Where the rod of a fatigue actuator leaves the frame, it needs a side support and a wiper. This part holds both.

- Front plate: 20 mm thick, bore 80 mm, six M6 threads on a 95 mm circle.
- Rod: 59.96 mm diameter, ±100 mm of stroke. The support must be centred on the rod itself, whose position comes from rails inside.
- Bought bush, 60 × 70 × 25 mm, at the inner end; bought wiper, 60 × 70 × 7 mm, facing out. Both are pressed in.
- Behind the plate, screw heads on the moving rod come within 2 mm of its back face.
- In front, a 105 mm load cell comes within 56 mm of the plate.
- Side load on the bush: about 1.05 kN.
- Some dust. 30 a year.

The rails decide where the rod runs, so the housing must follow it. Its spigot is 79.5 mm in the 80 mm bore, which leaves 0.25 mm all round. It is slid over the rod, centres itself and is then screwed tight. A close fit in the plate would push the rod against the rails.

The spigot is 20 mm long and ends flush with the back of the plate, clear of the moving screw heads. The flange, 110 × 14 mm, adds the length needed for bush, wiper and a 2 mm land between them, 34 mm in all. The land is bored 62 mm, so the rod does not touch it.

At the bush the wall is 4.75 mm. C45 keeps that wall stiff when the bush is pressed in. The part is turned, so the seats can share one axis. Six M6 heads are sunk in the flange. It is blackened.

The model, in build123d:

```python
"""Guide housing.

z runs along the rod into the frame, from 0 at the flange's outer face; the plate's front face is at z = 14.
DOWN therefore points out of the frame, where the screw heads are."""

from math import cos, radians, sin
from typing import NamedTuple
from build123d import *

REAR = (1, 0, 0)
DOWN = (0, 0, -1)
PILOT_FIT = 0.02
PRESS_FIT = 0.02
LEAD_IN = 1
SETTING_FIT = 0.5  # for parts that are centred on what runs in them, and then screwed tight
METRIC = {3: (0.5, 3.4, 6.5, 3.4, 5.5, 3, 2.5), 4: (0.7, 4.5, 8, 4.4, 7, 4, 3), 5: (0.8, 5.5, 10, 5.5, 8.5, 5, 4),
          6: (1, 6.6, 11, 6.5, 10, 6, 5), 8: (1.25, 9, 15, 8.5, 13, 8, 6), 10: (1.5, 11, 18, 11, 16, 10, 8),
          12: (1.75, 13.5, 20, 13, 18, 12, 10), 16: (2, 17.5, 26, 17, 24, 16, 14), 20: (2.5, 22, 33, 21, 30, 20, 17)}
SLOT_PLAY = 2  # of two dowels, the second stands in a slot that points at the first
ROD_D = 60
GUIDE_D, GUIDE_L, GUIDE_FLANGE_D, GUIDE_FLANGE_T, GUIDE_PCD = 80, 34, 110, 14, 95
BUSH_D = 70
BUSH_L = 25
WIPER_D = 70
WIPER_T = 7


class Holes(NamedTuple):
    """A row of like holes that open toward `out`.
    kind: clear, sunk (counterbored), tap, press or slip (reamed for a dowel), slot (for a dowel, long toward `along`), plain."""
    kind: str
    size: float
    out: tuple
    points: list
    depth: float
    through: bool = False
    along: tuple = REAR

    def seats(self, lift=0):
        """Where the screw heads bear, `lift` further out."""
        rise = lift - (METRIC[self.size][3] if self.kind == "sunk" else 0)
        return [facing(Vector(p) + Vector(self.out) * rise, self.out) for p in self.points]

    def drill(self):
        if self.kind == "tap":
            return round(self.size - METRIC[self.size][0] + 0.001, 1)
        if self.kind in ("press", "slip"):
            return self.size - 0.2
        return self.size if self.kind == "plain" else METRIC[self.size][1]

    def drill_depth(self):
        if self.through or self.kind in ("clear", "sunk", "plain"):
            return self.depth
        return self.depth + (3 * METRIC[self.size][0] if self.kind == "tap" else 0.5)

    def finished(self):
        return self.size + {"press": -PRESS_FIT, "slip": PILOT_FIT, "slot": PILOT_FIT}.get(self.kind, 0)


def facing(point, out):
    """A place with its z along `out`, and its x along the program's x, or along y where `out` lies along x."""
    return Plane(point, x_dir=(0, 1, 0) if out[0] else (1, 0, 0), z_dir=out).location


def dowel_slots(row):
    with BuildSketch(*[Plane(p, x_dir=row.along, z_dir=row.out) for p in row.points]) as sketch:
        SlotOverall(row.size + SLOT_PLAY, row.finished())
    return sketch.sketch


def cut_holes(rows):
    for row in rows.values():
        if row.kind == "slot":
            extrude(dowel_slots(row), row.depth, -Vector(row.out), mode=Mode.SUBTRACT)
            continue
        with Locations(*[facing(p, row.out) for p in row.points]):
            if row.kind == "sunk":
                CounterBoreHole(row.drill() / 2, METRIC[row.size][2] / 2, METRIC[row.size][3], row.depth)
            elif row.kind in ("clear", "plain"):
                Hole(row.drill() / 2, row.depth)
            elif row.through:
                Hole(row.finished() / 2, row.depth)
            else:
                CounterBoreHole(row.drill() / 2, row.finished() / 2, row.depth, row.drill_depth())


def outline(corners, plane=Plane.XY):
    """A sketch through corners (u, v); a third number rounds that corner, or chamfers it if negative."""
    with BuildSketch(plane) as sketch:
        Polygon(*[c[:2] for c in corners], align=None)
        for u, v, ease in [c for c in corners if len(c) > 2]:
            corner = sketch.vertices().sort_by_distance((u, v, 0))[0]
            fillet(corner, ease) if ease > 0 else chamfer(corner, -ease)
    return sketch.sketch


def half_section(outside, inside=None):
    """The sketch of a round piece from its (diameter, z) steps, both lists with z rising."""
    inside = inside or [(0, outside[0][1]), (0, outside[-1][1])]
    return outline([(d / 2, *rest) for d, *rest in outside + inside[::-1]], Plane.XZ)


def tube(d, z0, z1, *ease):
    return [(d, z0, *ease), (d, z1, *ease)]


def circle(pcd, angles):
    return [(pcd / 2 * cos(radians(a)), pcd / 2 * sin(radians(a))) for a in angles]


SIX = range(30, 390, 60)
GUIDE_OUTSIDE = [*tube(GUIDE_FLANGE_D, 0, GUIDE_FLANGE_T, -0.5), (GUIDE_D - SETTING_FIT, GUIDE_FLANGE_T), (GUIDE_D - SETTING_FIT, GUIDE_L, -LEAD_IN)]
GUIDE_INSIDE = [(WIPER_D, 0, -0.5), (WIPER_D, WIPER_T), *tube(ROD_D + 2, WIPER_T, GUIDE_L - BUSH_L), (BUSH_D, GUIDE_L - BUSH_L), (BUSH_D, GUIDE_L, -0.5)]
GUIDE_HOLES = {"screws": Holes("sunk", 6, DOWN, [(x, y, 0) for x, y in circle(GUIDE_PCD, SIX)], GUIDE_FLANGE_T)}

with BuildPart() as housing:
    revolve(half_section(GUIDE_OUTSIDE, GUIDE_INSIDE))
    cut_holes(GUIDE_HOLES)

result = housing.part
```
